In a probe positioner the sideways slide is set by a screw that points forward. This part turns the screw's push through 90°. Positions are from its pivot's axis and its underside, in the middle of the travel.

- Pivot: a fixed 3 mm pin, reaching up to z 3.6 mm.
- Input: the screw's hardened flat tip, about 3.6 mm across, pushes toward +x on the line y -9.5, z 3.3 mm.
- Output: a 3 x 7 x 3 mm ball bearing, its lower face at z 4.5 mm, rolls on a flat wall and pushes it toward +y.
- The wall must move exactly as far as the screw, 6.25 mm either way.
- A spring pushes back with up to 15 N.
- Ceiling: z 4.4 mm, and 7.8 mm over the bearing.
- It is set to 10 µm, so wear and play matter.
- 360 a year.

Equal arms at right angles make the wall follow the screw one to one: both move by 10.5 mm × sin of the swing, 36.5° at most.

The arm's length keeps the round nose on the screw's tip. With 10.5 mm the nose wanders only about 1 mm to either side of the screw's line. With 9.5 mm it would end 2.3 mm off, past the edge of a tip of 1.8 mm radius.

The nose slides on hardened steel, so the crank is stainless 420, milled soft, hardened, and then ground in the pivot's bore and on the stud. The bore has 0.03 mm of play on its pin.

The bearing is pressed on a 3 mm stud that is part of the crank. A 4.2 mm shoulder lifts it 0.3 mm off the arm, so its outer ring turns freely. Bending at the stud's root is 15 N × 1.5 mm/2.65 mm³ = 8.5 N/mm².

The model, in CadQuery:

```python
"""Bell crank. About its pivot: the screw pushes the nose at -y, and the roller stands at +x."""

import cadquery as cq

RUN = 0.03  # added to the bore, as play on its pin
CRANK_Z = 42.2
CRANK_ARM, CRANK_T = 10.5, 4.2
CRANK_HUB_R, CRANK_NOSE_R, CRANK_EYE_R = 3, 2, 2.5
CRANK_WEB = (-0.3, 0), (-0.3, -CRANK_ARM), (1, -CRANK_ARM - 1), (CRANK_ARM + 1.2, -1.2), (CRANK_ARM, 2), (0, 2)
CRANK_PIN_D = 3
ROLLER_BORE = 3
ROLLER_W = 3
ROLLER_Z, ROLLER_SEAT, ROLLER_SHOULDER_D = 46.7, ROLLER_BORE + 0.005, 4.2  # an m5 seat


def rod(centre, d, length):
    return cq.Workplane("XY").moveTo(*centre).circle(d / 2).extrude(length)


crank = cq.Workplane("XY").polyline(CRANK_WEB).close().extrude(CRANK_T)
for centre, r in ((0, 0), CRANK_HUB_R), ((0, -CRANK_ARM), CRANK_NOSE_R), ((CRANK_ARM, 0), CRANK_EYE_R):
    crank = crank.union(rod(centre, 2 * r, CRANK_T))

# the corners where the web runs into the bosses
crank = crank.edges("|Z").filter(lambda e: e.Center().x < CRANK_ARM + CRANK_EYE_R - 0.1).fillet(1.1)

crank = (
    crank
    .union(rod((CRANK_ARM, 0), ROLLER_SHOULDER_D, ROLLER_Z - CRANK_Z))
    .union(rod((CRANK_ARM, 0), ROLLER_SEAT, ROLLER_Z + ROLLER_W - CRANK_Z))
    .faces(">Z").edges().chamfer(0.2)
    .cut(rod((0, 0), CRANK_PIN_D + RUN, CRANK_T))
)

result = crank
```
